On top of the robot's air column sits a cap, and this is its underside. Air comes up the column at 360 m³/h, past UV lamps, and must leave downward round the outside at no more than 8 m/s. No lamp may shine straight out.

Datum: column axis and top edge. The column is 220 mm square outside with 55 mm corner radii. Three ears inside it, at front, rear and right, take 3.5 mm tapping screws 95 mm from the axis. The upper cap's lower edge is 345 mm across inside and lies 27 mm up; it stands on four 14 mm posts, 135 mm from the axis, 25° either side of front and rear, with their feet 3 mm up, screwed from below. A bracket steadying the lamps hangs from two M4 studs, 88 mm to the right and 28 mm either side of the centre plane. We make 100 robots a year.

Air goes up through the middle and comes back down outside the column's walls. Light can follow only by reflecting inside the cap.

The middle opening is 160 mm across, which keeps 13 mm of floor between its edge and the holes for the ear screws. Round it lie four vents, starting 112 mm from the axis, 2 mm outside the column, and reaching out to 146 mm. Those at front and rear are 88 mm long, to leave floor for the four posts; the side ones are 160 mm. Together they open about 140 cm², so 0.1 m³/s leaves at 7.1 m/s.

The dish is vacuum formed from 3 mm ABS, with a wall that flares to 342 mm across, 28 mm up. It nests just inside the cap's edge, overlapping by 1 mm, and the flare gives ample draft. A router cuts the openings with rounded corners. Paint on both faces shields the ABS from the UV.

The model, in CadQuery:

```python
"""Cap dish.

x and y run from the column's axis, -y to the front and +x to the robot's left; z runs from the floor, so the column's top edge lies at 1357.
"""

import math
import cadquery as cq

SIDES = (1, -1)  # either side of the centre plane
WALL = 3  # formed ABS covers
CLEAR = {3: 3.4, 4: 4.5, 5: 5.5, 6: 6.6, 8: 9, 10: 11}  # clearance holes
COLUMN_HALF = 110
COLUMN_TOP = 1357
CAP_LOW = 1384
DISH = [(185, 1405), (152, COLUMN_TOP)]
DISH_ROUND = 8
CAP_POST_R, CAP_POSTS = 135, (25, 155, 205, 335)  # under the cap
CAP_INLET, CAP_VENT_R, CAP_VENTS = 160, (112, 146), (88, 160)  # the outlets: inner and outer edge; length at front and rear, and at the sides
STEADY_POSTS = [(-88, s * 28) for s in SIDES]
TAB = (80, 24)
TAB_TURNS = (0, 180, 270)


def polar(radius, degrees):
    """A point round the column's axis; 0 degrees is straight ahead, 90 is the robot's left."""
    return (radius * math.sin(math.radians(degrees)), -radius * math.cos(math.radians(degrees)))


DISH_SCREWS = [polar(COLUMN_HALF - TAB[1] + 9, turn) for turn in TAB_TURNS]


def floor_plane():
    """A workplane on the underside of the dish."""
    return cq.Workplane("XY", origin=(0, 0, COLUMN_TOP))


def vent(length):
    """One outlet, on the +x side."""
    inner, outer = CAP_VENT_R
    half = length / 2
    reach = math.sqrt(outer**2 - half**2)
    return (
        floor_plane()
        .moveTo(inner, -half)
        .lineTo(reach, -half)
        .threePointArc((outer, 0), (reach, half))
        .lineTo(inner, half)
        .close()
        .extrude(10)
        .edges("|Z")
        .fillet(5.5)
    )


def dish_openings():
    """Air comes up through the middle and leaves downward round the column, so that no lamp shines straight out."""
    openings = floor_plane().circle(CAP_INLET / 2).extrude(10)
    for turn in (0, 90, 180, 270):
        length = CAP_VENTS[0] if turn % 180 else CAP_VENTS[1]
        openings = openings.union(vent(length).rotate((0, 0, 0), (0, 0, 1), turn))
    return openings


(top_r, top_z), (foot_r, foot_z) = DISH
rim_z = CAP_LOW + 1
rim_r = foot_r + (top_r - foot_r) * (rim_z - foot_z) / (top_z - foot_z)

dish = (
    cq.Workplane("XZ")
    .polyline([(0, foot_z), (foot_r, foot_z), (rim_r, rim_z), (0, rim_z)])
    .close()
    .revolve(360, (0, 0), (0, 1))
    .faces("<Z")
    .edges()
    .fillet(DISH_ROUND)
    .faces(">Z")
    .shell(-WALL)
)
dish = dish.cut(dish_openings())

screws = DISH_SCREWS + [polar(CAP_POST_R, a) for a in CAP_POSTS]
dish = dish.cut(floor_plane().pushPoints(screws).circle(4 / 2).extrude(10))
dish = dish.cut(floor_plane().pushPoints(STEADY_POSTS).circle(CLEAR[4] / 2).extrude(10))

result = dish
```
